Inside the rotating crown of a seabed rock cutter, a fixed hood must lead cuttings from a sieve into the suction duct. Heights count forward from the steel back plate it stands on, and radii from the cutter's axis. The duct's kidney-shaped mouth lies in that plate between radii 239 and 341, and is 322 wide. A bearing housing of radius 175 fills the middle.

The sieve is a 36 thick piece of a cone, 104 degrees wide. Its outer face runs from radius 356 at height 50 to 246 at height 270. There a flat top, 30 thick, reaches inward to radius 179. The sieve needs support on all four sides. The crown's blades sweep past 10 mm outside that face. They may jam a stone against the hood's side until the drive's limiter slips at 140 kN m. That is 390 kN at the foot, and 515 kN at height 240, where the blades reach in to radius 272. One a year, in abrasive slurry.

The hood is a curved box with a sloping open face, and its walls differ in thickness. For one piece I sand-cast it in 42CrMo4, which stands up to stones better than mild steel, and weld it to the back plate.

It spans the sieve's 104 degrees. The inner wall is 14 thick, stands 4 clear of the bearing housing and ends at height 240, where the sieve's top lies on it. A low outer rim carries the sieve's foot at height 50. The two side walls slope with the sieve's inner face and hold its edges. At the back plate the hood is open over the whole duct mouth, and the rim's underside slopes toward it, so no ledge catches stones.

The side walls are 25 thick because the blades break lumps against them. A jam at their top is the worst: its 515 kN spreads over about 21,000 mm² of wall round the hood's foot, 25 MPa of shear on average, and with its lever of 240 it bends the foot to about 120 MPa. The steel bears both. The stone's own contact spot is hit far harder and will wear first.

CAD program (CadQuery, mm):

```python
"""Suction hood."""

import cadquery as cq
from math import atan2, cos, degrees, radians, sin, tan

T50 = 50.8
PIPE_D = 219
PIPE_WALL = 12
PIPE_BORE = PIPE_D - 2 * PIPE_WALL
FLANGE_T = T50 - 0.4  # what is left of the plate once its back is ground
HOUSING_L = 1400
DUCT_BORES = ((FLANGE_T, -548, PIPE_BORE, PIPE_BORE, 2, 0), (480, -435, 230, 183, 2.2, 0.2), (920, -354, 295, 140, 3, 0.6), (HOUSING_L - T50, -290, 322, 102, 4, 1))  # nowhere less than the pipe's area
HOOD_CONE, HOOD_INSIDE, HOOD_ANGLE = ((356, 50), (246, 270)), 179, 104  # the grille's foot and top, in radius and height over the back plate
HOOD_SIDE, HOOD_WALL, HOOD_SEAT = 25, 14, 240  # its side walls and its inner wall, which the grille's top lies on at that height
HOOD_SLOPE = degrees(atan2(HOOD_CONE[0][0] - HOOD_CONE[1][0], HOOD_CONE[1][1] - HOOD_CONE[0][1]))
GRILLE_T = 36


def cone_radius(height, proud=0):
    """Of the cone that the grille's face lies on, at a height over the back plate; proud is measured square to that face."""
    return HOOD_CONE[0][0] - (height - HOOD_CONE[0][1]) * tan(radians(HOOD_SLOPE)) + proud / cos(radians(HOOD_SLOPE))


start, half = radians(-90 - HOOD_ANGLE / 2), radians(HOOD_ANGLE / 2)
HOOD_EDGE = cq.Plane(origin=(0, 0, 0), xDir=(cos(start), sin(start), 0), normal=(sin(start), -cos(start), 0))  # hood and grille are turned from here, across the bottom

# Stands over the whole mouth of the duct, and carries the grille on all four sides. Its side walls are the anvils that the blades break lumps on.
(radius, foot), mouth, inner = HOOD_CONE[0], DUCT_BORES[-1][3] / 2 - DUCT_BORES[-1][1] + 1, HOOD_INSIDE + HOOD_WALL
seat = [(cone_radius(height, -GRILLE_T), height) for height in (foot, HOOD_SEAT)]
hood = (
    cq.Workplane(HOOD_EDGE)
    .polyline([(HOOD_INSIDE, 0), (radius, 0), (radius, foot), *seat, (HOOD_INSIDE, HOOD_SEAT)])
    .close()
    .revolve(HOOD_ANGLE, (0, 0), (0, 1))
)

# the room between the side walls, whose inner faces meet at the apex
apex, reach = -HOOD_SIDE / sin(half), 2 * radius
between = (
    cq.Workplane("XY")
    .workplane(offset=-10)
    .polyline([(0, apex), (-reach * sin(half), apex - reach * cos(half)), (reach * sin(half), apex - reach * cos(half))])
    .close()
    .extrude(HOOD_SEAT + 20)
)
pocket = (
    cq.Workplane(HOOD_EDGE)
    .polyline([(inner, 0), (mouth, 0), (mouth, 15), (seat[0][0], foot - 6), (seat[0][0], HOOD_SEAT), (inner, HOOD_SEAT)])
    .close()
    .revolve(HOOD_ANGLE, (0, 0), (0, 1))
    .intersect(between)
)

result = hood.cut(pocket)
```
